In a sample changer, 26 glass vials slide round on a fixed table, pushed by a turning rack. This part is the rack's upper level and keeps the vials upright. It lies 20 to 22 mm above the table. The vials are 22 mm across up to 20 mm and narrow toward their necks above that; their centres lie on a 106.5 mm radius.

At one station a vial sinks straight down, followed by an 18 mm ring on a 12 mm wide arm that points radially outward and dips into this part's level. A fixed-position upright rod there begins 122.5 mm from the rack's axis. Four 10 mm posts on a 75 mm radius, evenly spaced from 45° beside that station, carry the part; each ends in a 4.9 mm pin, 2 mm long. Spilt solvent is possible. 500 are built a year.

Each vial needs a pocket that holds it sideways but lets it sink. At 22.6 mm the pockets leave 0.3 mm round the glass at the disc's lower edge and pass the 18 mm ring. With 26 on the circle, 3 mm of metal remains between neighbours.

The arm behind the ring needs a way out, so every pocket opens at the rim with a 14.5 mm mouth. That leaves 1.25 mm on each side of the arm, yet a 22 mm vial cannot slip out. The mouths' outer corners are rounded to 1.5 mm. The 121.5 mm outer radius clears the upright rod by 1 mm.

The disc is laser-cut from 2 mm aluminium 5052, which welds well. Four 5 mm holes take the posts' pins, which are plug-welded and dressed flush. Anodising follows the welding and protects the metal from spills. Nothing passes through the centre, so it stays closed.

The model, in build123d:

```python
"""Upper rack disc. The rack's axis is the z axis, z = 0 is the disc's underside, 20 mm above the table, and the station lies toward +y."""

from functools import cache
from math import cos, hypot, radians, sin
from build123d import *

PLACES, VIAL_R = 26, 106.5
RACK_R = 121.5
RACK_T = 2
POCKET_D, POCKET_MOUTH = 22.6, 14.5
RACK_SPACERS = 4
RACK_SPACER_R = 75
RACK_SPACER_PIN = 5
UP = (0, 0, 1)
CUT = Mode.SUBTRACT


def polar(r, angle):
    return r * cos(radians(angle)), r * sin(radians(angle))


def ring_of(r, count, start=0):
    return [polar(r, start + 360 * k / count) for k in range(count)]


def outline(*corners):
    """A sketch through the corners (x, y), or (x, y, radius) where they are rounded."""
    area = sum(a[0] * b[1] - b[0] * a[1] for a, b in zip(corners, corners[1:] + corners[:1]))
    with BuildSketch() as s:
        Polygon(*[c[:2] for c in corners[:: 1 if area > 0 else -1]], align=None)
        for x, y, r in (c for c in corners if len(c) > 2 and c[2]):
            fillet(s.vertices().sort_by_distance((x, y, 0))[0], r)
    return s.sketch


def drilled(at, along, d, depth, **more):
    """A hole; its kind is "through", "blind" (it ends in the drill's point) or "flat"."""
    return dict(at=at, along=along, d=d, depth=depth, kind="through") | more


def bore(holes):
    """Cuts the holes of a table into the part in hand."""
    tools = []
    for h in holes:
        r, deep = h["d"] / 2, h["depth"]
        mouth, reach = h.get("tap", h.get("ream", h["d"])) / 2, h.get("tap_depth", h.get("ream_depth", deep))
        sink = h.get("countersink", 0) / 2
        wall = [(sink, 0), (mouth, sink - mouth)] if sink else [(mouth, 0)]
        wall += [(mouth, reach)] + ([(r, reach), (r, deep)] if reach < deep else [])
        section = Plane.XZ * outline((0, 0), *wall, (0, deep + 0.6 * r * (h["kind"] == "blind")))
        tools.append(Plane(h["at"], z_dir=h["along"]) * revolve(section, Axis.Z, mode=Mode.PRIVATE))
    add(tools, mode=CUT)


@cache
def rack_plan():
    with BuildSketch() as s:
        Circle(RACK_R)
        with PolarLocations(VIAL_R, PLACES, 90):
            Circle(POCKET_D / 2, mode=CUT)
            Rectangle(2 * (RACK_R - VIAL_R), POCKET_MOUTH, align=(Align.MIN, Align.CENTER), mode=CUT)
        fillet([v for v in s.vertices() if hypot(v.X, v.Y) > RACK_R - 0.1], 1.5)
    return s.sketch


RACK_SPACERS_AT = ring_of(RACK_SPACER_R, RACK_SPACERS, 45)

with BuildPart() as p:
    extrude(rack_plan(), RACK_T)
    bore([drilled((*at, 0), UP, RACK_SPACER_PIN, RACK_T) for at in RACK_SPACERS_AT])

result = p.part
```
